- Closes a small gearbox and carries its motor.
- Datum: output shaft axis at the frame wall's inner face; x toward the motor, z outward.
- Mating half at z -9.4: 23 wide from x -11.5 to 38, corners R5 at the nose and R2 at the tail, walls 1.3; peg holes 1.6 x 2.3 deep at (-8.6, ±8.6); 2.2 tapping screws at (24, ±7.6), reaching 7.1 past the joint.
- Motor at x 21.75, front at z -18.8: 20.1 round, 15.1 across flats, boss 6.1, pinion 5.8.
- An elastic strap behind the motor pulls on this part 4.7 behind the motor's front, through openings 3.6 wide.
- Shaft tail 3.35 and gear pin 2 (x 12) end at z -17.3; their gears start at z -13.8 and -15.9 and sweep 19.1 and 15.9. A second gear on the pin sweeps 18.3 from z -11.2 outward.
- M2.5 bolts, 20 long at x -14.8 and 25 at x 34.2, enter through the 2 mm wall. Lock nuts, 5 across flats, must stay put unheld.
- Shaft tail load 19 N.
- 12,000 a year, indoors.

Three things must be held true to each other here: motor, pin and shaft tail. One PA6 injection moulding does it, with slides for the hooks.

The motor's boss centres in a 6.2 mm hole, which also passes the 5.8 mm pinion, so the motor can go in last. A collar 8 mm deep surrounds the can at 0.12 mm a side by the motor's front, which its draft opens to 0.2 at the mouth. Six small ribs stand 0.045 mm into the can and stop it rocking, which is easier to mould than a tight fit all round. Two hooks on the collar's flats take the strap.

Each lock nut is pressed into a hexagonal pocket, 5.2 mm across flats, between three ribs. It stays there while the bolt is driven from outside.

The shaft tail runs 3.3 mm deep in a 3.5 mm bore, of which the lead-ins take 0.3 at each end: 19/(3.35 × 2.7) = 2.1 MPa, which greased nylon bears. The pin sits in a socket 1.4 mm deep. Two 1.45 mm pegs align the halves.

The model, in CadQuery:

```python
"""Gear cover. The half that carries the motor. z = 0 lies in the joint, at the brief's z -9.4."""

import math
import cadquery as cq

EDGE = 0.3  # lead-in of bores, pins and shaft ends
DRAFT, LEAST_DRAFT = 1, 0.6
CRUSH_R, CRUSH = 0.5, 0.045  # crush ribs in moulded seats: their radius, and how far they stand into what they grip
M25_CLEAR = 2.7
MESHES = [(9, 30, 0.5, 20, 0.35, -0.35, 1.25), (10, 30, 0.6, 20, 0.35, -0.35, 1.3), (10, 24, 0.7, 20, 0.35, -0.2, 1.25), (10, 20, 0.8, 25, 0.15, -0.15, 1.1)]
CENTRES = [module * (pinion + wheel) / 2 for pinion, wheel, module, *_ in MESHES]
PIN_X = CENTRES[1]
MOTOR_X = PIN_X + CENTRES[0]
END_PLAY = 0.2  # at each thrust face of the housing
FIRST_GEAR = (-15.9, 1.5, 4.6)
SECOND_GEAR = (-13.8, 2, 5.9)
GEAR_EDGE = 0.2
PIN_D = 2
PIN_Z = -17.3
RUNNING_PLAY = 0.15
INNER_BEARING = 3.5  # plain greased bore
SHAFT_START = PIN_Z
BOX_W = 23
BOX_T = 18.8
BOX_HALF = BOX_T / 2
BOX_TAIL = 38
BOX_NOSE_R, BOX_TAIL_R, BOX_EDGE_R = 5, 2, 0.6
ROOM_R, ROOM_FLOOR_R = 0.8, 0.4  # inside corners
BOX_WALL, BOX_FLOOR = 1.3, 1.5
NOSE_BOLT_X = -14.8
TAIL_BOLT_X = 34.2
NOSE_BOLT_L, TAIL_BOLT_L = 20, 25
LUG_D = 5.6
NUT_BOSS, NUT_BOSS_R = 8.4, 3.2  # the boss of the tail bolt's nut has a rounded end
NUT_TURN = 30  # its flats face the motor and the tail
NUT_POCKET_PLAY, NUT_POCKET_H = 0.2, 2.2  # each lock nut is pressed between three ribs of a closed pocket, and stays with the gearmotor
LUG_H = BOX_T - (TAIL_BOLT_L - NOSE_BOLT_L)
CASE_SCREWS = [(24, side * 7.6) for side in (-1, 1)]
CASE_SCREW_PILOT = 1.8
PILOT_BOSS = 4.4
PEGS = [(-8.6, side * 8.6) for side in (-1, 1)]
PEG_BOSS, PEG_R, PEG_HOLE, PEG_L = 3.2, 0.6, 1.6, 2
PIN_BOSS, TAIL_BOSS = 4.4, 5.6
SEAT_H, SEAT_WALL, SEAT_PLAY = 8, 1.2, 0.1  # collar round the motor
SEAT_RIB_Y = 4  # two ribs on each flat of the collar and one on each round keep the motor from rocking
MOTOR_PILOT = 6.2  # centres the motor's boss and passes its pinion of 5.8
HOOK_W, HOOK_OUT, HOOK_L, HOOK_LAND = 3, 0.8, 3.2, 0.7
HOOK_Z = 4.7  # catch face, from the cover's face
LEDGE_H, LEDGE_OUT = NUT_POCKET_H, 1  # under each hook
MOTOR_D, MOTOR_AF = 20.1, 15.1
SEAT_X = MOTOR_AF / 2 + SEAT_PLAY + SEAT_WALL  # outer flats of the collar
LOCK_NUT_M25 = (5, 2)


def polar(radius, angle):
    return radius * math.cos(angle), radius * math.sin(angle)


def rims(part, diameter, z):
    """The circular edges of that diameter, give or take its draft, at that height."""
    return part.edges("%CIRCLE").filter(
        lambda e: e.IsClosed() and abs(2 * e.radius() - diameter) < 0.15 and abs(e.Center().z - z) < 0.01
    )


def boss(x, y, diameter, start, end, angle=DRAFT):
    """A round, drafted boss or core pin from its root at start to its face at end."""
    length = abs(end - start)
    tip = diameter / 2 - length * math.tan(math.radians(angle))
    way = cq.Vector(0, 0, math.copysign(1, end - start))
    return cq.Workplane(obj=cq.Solid.makeCone(diameter / 2, tip, length, cq.Vector(x, y, start), way))


def crush_ribs(crests, floor, mouth):
    """Undrafted round ribs from a seat's floor down to a lead-in near its mouth; each crest is (x, y, angle toward the wall) on the face that it grips."""
    centres = []
    for x, y, angle in crests:
        dx, dy = polar(CRUSH_R - CRUSH, math.radians(angle))
        centres.append((x + dx, y + dy))
    return (
        cq.Workplane(origin=(0, 0, floor))
        .pushPoints(centres)
        .circle(CRUSH_R)
        .extrude(mouth + EDGE - floor)
        .faces("<Z")
        .edges()
        .chamfer(EDGE)
    )


def flatted(diameter, across, start, end, angle):
    """A drafted round with two flats, on the motor's axis."""
    inset = abs(end - start) * math.tan(math.radians(angle))
    flats = (
        cq.Workplane("XZ", origin=(MOTOR_X, 0, 0))
        .polyline([(-across / 2, start), (across / 2, start), (across / 2 - inset, end), (inset - across / 2, end)])
        .close()
        .extrude(diameter, both=True)
    )
    return boss(MOTOR_X, 0, diameter, start, end, angle).intersect(flats)


def gear_room(inset=0):
    """The outline of the pocket, which goes round the bosses of screws and pegs; the draft sets it in toward the floor."""
    side, tail = BOX_W / 2 - BOX_WALL - inset, BOX_TAIL - BOX_WALL - inset
    room = (
        cq.Sketch()
        .push([((tail - side) / 2, 0)])
        .rect(side + tail, 2 * side)
        .reset()
        .vertices("<X")
        .fillet(BOX_NOSE_R - BOX_WALL - inset)
        .reset()
        .push([(TAIL_BOLT_X + LUG_D / 2, 0)])
        .slot(LUG_D, LUG_D + 2 * inset, mode="s")
        .reset()
        .push([(x, y + math.copysign(PILOT_BOSS / 2, y)) for x, y in CASE_SCREWS])
        .slot(PILOT_BOSS, PILOT_BOSS + 2 * inset, angle=90, mode="s")
        .reset()
        .push(PEGS)
        .circle(PEG_BOSS / 2 + inset, mode="s")
        .reset()
        .clean()
        .vertices(">X")
        .fillet(ROOM_R - inset)
        .reset()
    )
    for y in (-side, side):
        mouths = cq.selectors.BoxSelector((PIN_X, y - 0.1, -1), (TAIL_BOLT_X, y + 0.1, 1))
        room = room.vertices(mouths).fillet(ROOM_R - inset).reset()
    reach = PEG_BOSS / 2 - 0.1
    for x, y in PEGS:
        corners = cq.selectors.BoxSelector((x - reach, y - reach, -1), (x + reach, y + reach, 1))
        room = room.vertices(corners).fillet(PEG_R - inset).reset()
    return room


def box_half(lug_h, tail_boss):
    """Shell, lugs and bolt holes."""
    outline = (
        cq.Sketch()
        .push([((BOX_TAIL - BOX_W / 2) / 2, 0)])
        .rect(BOX_TAIL + BOX_W / 2, BOX_W)
        .reset()
        .vertices("<X")
        .fillet(BOX_NOSE_R)
        .reset()
        .vertices(">X")
        .fillet(BOX_TAIL_R)
        .reset()
    )
    lug_r, lug_end = NUT_BOSS / 2, (BOX_WALL - BOX_W) / 2
    lug = (
        cq.Workplane()
        .moveTo(lug_end, lug_r)
        .lineTo(NOSE_BOLT_X, lug_r)
        .threePointArc((NOSE_BOLT_X - lug_r, 0), (NOSE_BOLT_X, -lug_r))
        .lineTo(lug_end, -lug_r)
        .close()
        .extrude(-lug_h, taper=DRAFT)
    )
    depth = BOX_HALF - BOX_FLOOR
    room_floor = gear_room(depth * math.tan(math.radians(DRAFT))).moved(cq.Location((0, 0, -depth)))
    room = (
        cq.Workplane()
        .placeSketch(gear_room(), room_floor)
        .loft(ruled=True)
        .faces("<Z")
        .edges()
        .fillet(ROOM_FLOOR_R)
    )
    half = (
        cq.Workplane()
        .placeSketch(outline)
        .extrude(-BOX_HALF, taper=DRAFT)
        .faces("<Z")
        .edges()
        .fillet(BOX_EDGE_R)
        .union(lug)
        .union(tail_boss)
        .cut(room)
    )
    for x, high in ((NOSE_BOLT_X, lug_h), (TAIL_BOLT_X, BOX_HALF)):
        half = half.cut(boss(x, 0, M25_CLEAR, -high, 0, -LEAST_DRAFT))
    return half


def nut_pocket(x, seat):
    """The room of a lock nut under its seat, with a lead-in and three crush ribs."""
    flat, mouth = LOCK_NUT_M25[0] / 2, seat - NUT_POCKET_H
    room = flat + NUT_POCKET_PLAY / 2
    lead = room + EDGE * math.tan(math.radians(30))
    corner = math.cos(math.radians(30))
    section = cq.Workplane(origin=(x, 0, mouth)).transformed(rotate=(0, 0, NUT_TURN))
    pocket = section.polygon(6, 2 * room / corner).extrude(NUT_POCKET_H)
    lead_in = (
        cq.Workplane(origin=(x, 0, mouth))
        .transformed(rotate=(0, 0, NUT_TURN))
        .polygon(6, 2 * lead / corner)
        .extrude(EDGE, taper=30)
    )
    ribs = crush_ribs([(*polar(flat, math.radians(angle)), angle) for angle in (60, 180, 300)], seat, mouth)
    return pocket.union(lead_in).cut(ribs.translate((x, 0, 0)))


floor = BOX_FLOOR - BOX_HALF
pin_face, tail_face = (BOX_HALF + gear[0] - END_PLAY for gear in (FIRST_GEAR, SECOND_GEAR))
fit, outside = 2 * SEAT_PLAY, 2 * (SEAT_PLAY + SEAT_WALL)
root = SEAT_X - SEAT_WALL / 2
tail_section = (
    cq.Sketch()
    .push([((MOTOR_X + root + BOX_TAIL) / 2, 0)])
    .rect(BOX_TAIL - MOTOR_X - root, NUT_BOSS)
    .reset()
    .vertices(">X")
    .fillet(NUT_BOSS_R)
    .reset()
)
tail_boss = cq.Workplane().placeSketch(tail_section).extrude(-BOX_HALF - NUT_POCKET_H, taper=DRAFT)

cover = box_half(LUG_H - BOX_HALF + NUT_POCKET_H, tail_boss)
cover = cover.union(boss(0, 0, TAIL_BOSS, floor, tail_face)).union(boss(PIN_X, 0, PIN_BOSS, floor, pin_face))

# collar round the motor
collar = flatted(MOTOR_D + outside, MOTOR_AF + outside, floor, -BOX_HALF - SEAT_H, LEAST_DRAFT).cut(
    flatted(MOTOR_D + fit, MOTOR_AF + fit, floor, -BOX_HALF - SEAT_H, -LEAST_DRAFT)
)
collar_mouth = collar.faces("<Z").val().innerWires()[0]
collar = collar.newObject(collar_mouth.Edges()).chamfer(EDGE)
cover = cover.union(collar)
on_flats = [(way * MOTOR_AF / 2, side * SEAT_RIB_Y, 90 - 90 * way) for way in (-1, 1) for side in (-1, 1)]
on_rounds = [(0, side * MOTOR_D / 2, 90 * side) for side in (-1, 1)]
cover = cover.union(crush_ribs(on_flats + on_rounds, -BOX_HALF, -BOX_HALF - SEAT_H).translate((MOTOR_X, 0, 0)))

# ledges and hooks for the strap
ledge = [(root, 0), (root, -LEDGE_H), (SEAT_X + LEDGE_OUT, -LEDGE_H), (SEAT_X + LEDGE_OUT, 0)]
hook = [(root, -HOOK_Z), (root, -HOOK_Z - HOOK_L), (SEAT_X + HOOK_OUT, -HOOK_Z - HOOK_LAND), (SEAT_X + HOOK_OUT, -HOOK_Z)]
for way in (-1, 1):
    for points in (ledge, hook):
        cover = cover.union(
            cq.Workplane("XZ", origin=(MOTOR_X, 0, -BOX_HALF))
            .polyline([(way * x, z) for x, z in points])
            .close()
            .extrude(HOOK_W / 2, both=True)
        )

for x, seat in ((NOSE_BOLT_X, BOX_HALF - LUG_H), (TAIL_BOLT_X, -BOX_HALF)):
    cover = cover.cut(nut_pocket(x, seat))
cover = cover.cut(cq.Workplane(origin=(MOTOR_X, 0, 0)).circle(MOTOR_PILOT / 2).extrude(-BOX_HALF))
cover = rims(cover, MOTOR_PILOT, -BOX_HALF).chamfer(EDGE)
for x, y in CASE_SCREWS:
    cover = cover.cut(boss(x, y, CASE_SCREW_PILOT, 0, -BOX_HALF, LEAST_DRAFT))
cover = cover.cut(boss(0, 0, INNER_BEARING, BOX_HALF + SHAFT_START - END_PLAY, tail_face, -LEAST_DRAFT))
cover = cover.cut(cq.Workplane(origin=(PIN_X, 0, BOX_HALF + PIN_Z - END_PLAY)).circle(PIN_D / 2).extrude(BOX_HALF))
cover = rims(cover, INNER_BEARING, tail_face).chamfer(EDGE)
cover = rims(cover, PIN_D, pin_face).chamfer(GEAR_EDGE)
cover = cover.union(cq.Workplane().pushPoints(PEGS).circle((PEG_HOLE - RUNNING_PLAY) / 2).extrude(PEG_L))
cover = rims(cover, PEG_HOLE - RUNNING_PLAY, PEG_L).chamfer(EDGE)

result = cover
```
